- Joins the right end of a shear's table beam to the side frame, and carries the gearmotor.
- Datum: y to the rear from the cutting line, z from the table surface.
- It fills the 20 mm between bed and frame. The bed plate ends at y = -70 to -30, down to z = -305; a cut beside it brings 39 kN down.
- The 10 mm table top lies above. Under its front, back to y = -355, runs an 8 mm apron flange.
- Gearmotor on the inner side: axis y = -300, z = -225; flange 200, spigot 130, four M10 on 165. Its 124 mm sprocket is already fitted.
- Chain pull 8.7 kN, 42 mm outside the flange's face.
- A chain shoe's M12 bolt slides at y = -155, from z = -192 to -252.
- A 25 mm conduit passes at y = -230, z = -45.
- A cover takes two M6 screws from the front, at z = -128 and -270.
- 60 a year.

The plate does two jobs, beam end and motor mount, so that the chain's pull goes straight into the frame that also holds the driven shaft.

- **20 mm S235:** it fills the gap between bed and frame. A cut beside it shears it by at most 39 000 / (20 x 195) = 10 N/mm², across the motor's bore; the thickness serves the four M10 threads, which need no nuts on the chain's side.
- **130 mm bore right through:** it centres the motor's spigot, which takes the chain's pull, and lets the 124 mm sprocket pass. Motor and sprocket go in as one unit.
- **Outline:** it reaches at least 10 mm past the flange in front and below, so the whole flange is seated. The upper edge is stepped down 8 mm for the apron.
- **Slot 15 mm wide with 60 mm of travel** for the shoe's bolt.

Laser cutting gives outline, slot and rough holes. The motor's seat is bored and tapped after welding, because heat would pull it out of line with the shaft.

CAD program (FreeCAD, mm):

```python
"""Right cheek. It carries the gearmotor by its flange"""

import FreeCAD as App
import Part
from FreeCAD import Vector
from math import acos, atan2, ceil, cos, pi, radians, sin, sqrt

X, Y, Z = Vector(1, 0, 0), Vector(0, 1, 0), Vector(0, 0, 1)
PITCH = {4: 0.7, 6: 1, 8: 1.25, 10: 1.5, 12: 1.75, 16: 2, 20: 2.5}  # ISO 261 coarse threads
CORE = {4: 3.3, 6: 5, 8: 6.8, 10: 8.5, 12: 10.2, 16: 14}  # ISO 2306 tap drills
INNER = 1050
WALL = 10
FRONT = -435
TABLE_Z = 820
CABLE_WAY_Y = -230
CABLE_WAY_Z = 775
CONDUIT_D = 25
CONDUIT_HOLE = CONDUIT_D + 0.4
GIB_ROOM = 15
TOP_T = 10
CHEEK_T, CHEEK_FRONT = 20, FRONT + WALL
BED_BOTTOM = -335
APRON_T = 8
APRON_LEG = 80
SHAFT_Y = -45
SHAFT_Z = 292
THROW = 43
ROD_L = 465
WRIST_Y = 60
OFFSET = WRIST_Y - SHAFT_Y
WRIST_Z = SHAFT_Z + sqrt((ROD_L + THROW) ** 2 - OFFSET**2)
SHAFT = Vector(0, SHAFT_Y, SHAFT_Z)
DEAD_CENTRE = (Vector(0, WRIST_Y, WRIST_Z) - SHAFT).normalize()
MOTOR = Vector(0, -300, 595)
MOTOR_SPIGOT = 130
MOTOR_CIRCLE = 165
SMALL_TEETH = 14
LARGE_TEETH = 51
SMALL_PHASE = 3
MOTOR_KEY_WAY = App.Rotation(X, SMALL_PHASE).multVec(DEAD_CENTRE)
CHAIN_PITCH = 25.4
LINK_H = 21
SHOE_D = 60
SHOE_ALONG = 0.3
SHOE_TRAVEL = 60
SHOE_SLOT_W = 15
GEAR_COVER_Y = -410
GEAR_COVER_SCREWS = [Vector(INNER - 13, y, z) for y, z in ((CHEEK_FRONT, -128), (GEAR_COVER_Y, -270))]


def drill(shape, points, way, d, depth):
    """Holes that start at the points and run along way."""
    for point in points:
        shape = shape.cut(Part.makeCylinder(d / 2, depth, point, way))
    return shape


def tap(shape, points, way, thread, depth):
    """Blind threads; their core holes are three pitches deeper."""
    shape = drill(shape, points, way, thread, depth)
    return drill(shape, points, way, CORE[thread], depth + ceil(3 * PITCH[thread]))


def circle_of(d, angles=(45, 135, 225, 315)):
    return [(d / 2 * cos(radians(a)), d / 2 * sin(radians(a))) for a in angles]


RIGHT_CHEEK_EDGE = [(CHEEK_FRONT, -230), (GEAR_COVER_Y, -250), (GEAR_COVER_Y, BED_BOTTOM)]
UNDER_APRON = -TOP_T - APRON_T


def under_table(front):
    """The upper edge of a plate that carries table top and apron, from the rear."""
    step = FRONT + APRON_LEG + 1
    return [(step, -TOP_T), (step, UNDER_APRON), (front + 12, UNDER_APRON), (front, UNDER_APRON - 12)]


def cheek(lower_edge, cable_z):
    corners = [(-GIB_ROOM, BED_BOTTOM), (-GIB_ROOM, -TOP_T), *under_table(CHEEK_FRONT), *lower_edge]
    points = [Vector(-CHEEK_T / 2, y, z) for y, z in corners]
    shape = Part.Face(Part.makePolygon(points + points[:1])).extrude(X * CHEEK_T)
    return drill(shape, [Vector(-CHEEK_T / 2, CABLE_WAY_Y, cable_z - TABLE_Z)], X, CONDUIT_HOLE, CHEEK_T)


def pitch_radius(teeth):
    return CHAIN_PITCH / 2 / sin(pi / teeth)


def slack_strand():
    """The two ends of the slack upper strand."""
    apart = SHAFT - MOTOR
    line = atan2(apart.z, apart.y)
    wrap = acos((pitch_radius(SMALL_TEETH) - pitch_radius(LARGE_TEETH)) / apart.Length)
    ends = []
    for centre, teeth, key in ((MOTOR, SMALL_TEETH, MOTOR_KEY_WAY), (SHAFT, LARGE_TEETH, DEAD_CENTRE)):
        step, first_gap = 2 * pi / teeth, atan2(key.z, key.y)
        angle = first_gap + round((line + wrap - first_gap) / step) * step
        ends.append(centre + Vector(0, cos(angle), sin(angle)) * pitch_radius(teeth))
    return ends


SLACK_STRAND = slack_strand()
SLACK_WAY = (SLACK_STRAND[1] - SLACK_STRAND[0]).normalize()
SHOE_SCREW = SLACK_STRAND[0] + (SLACK_STRAND[1] - SLACK_STRAND[0]) * SHOE_ALONG + X.cross(SLACK_WAY) * ((SHOE_D + LINK_H) / 2)


def slot(low, high, width, depth):
    """An upright slot between two centres, cut along x."""
    across, up = Y * (width / 2), Z * (width / 2)
    wire = Part.Wire([
        Part.Arc(low - across, low - up, low + across).toShape(),
        Part.LineSegment(low + across, high + across).toShape(),
        Part.Arc(high + across, high + up, high - across).toShape(),
        Part.LineSegment(high - across, low - across).toShape(),
    ])
    return Part.Face(wire).extrude(X * depth)


plate = cheek(RIGHT_CHEEK_EDGE, CABLE_WAY_Z)
face = Vector(-CHEEK_T / 2, 0, -TABLE_Z)
plate = drill(plate, [face + MOTOR], X, MOTOR_SPIGOT, CHEEK_T)
plate = drill(plate, [face + MOTOR + Vector(0, u, v) for u, v in circle_of(MOTOR_CIRCLE)], X, 10, CHEEK_T)
plate = plate.cut(slot(face + SHOE_SCREW - Z * SHOE_TRAVEL, face + SHOE_SCREW, SHOE_SLOT_W, CHEEK_T))
plate = tap(plate, [spot - X * (INNER - CHEEK_T / 2) for spot in GEAR_COVER_SCREWS], Y, 6, 12)

result = plate
Part.show(result)
```
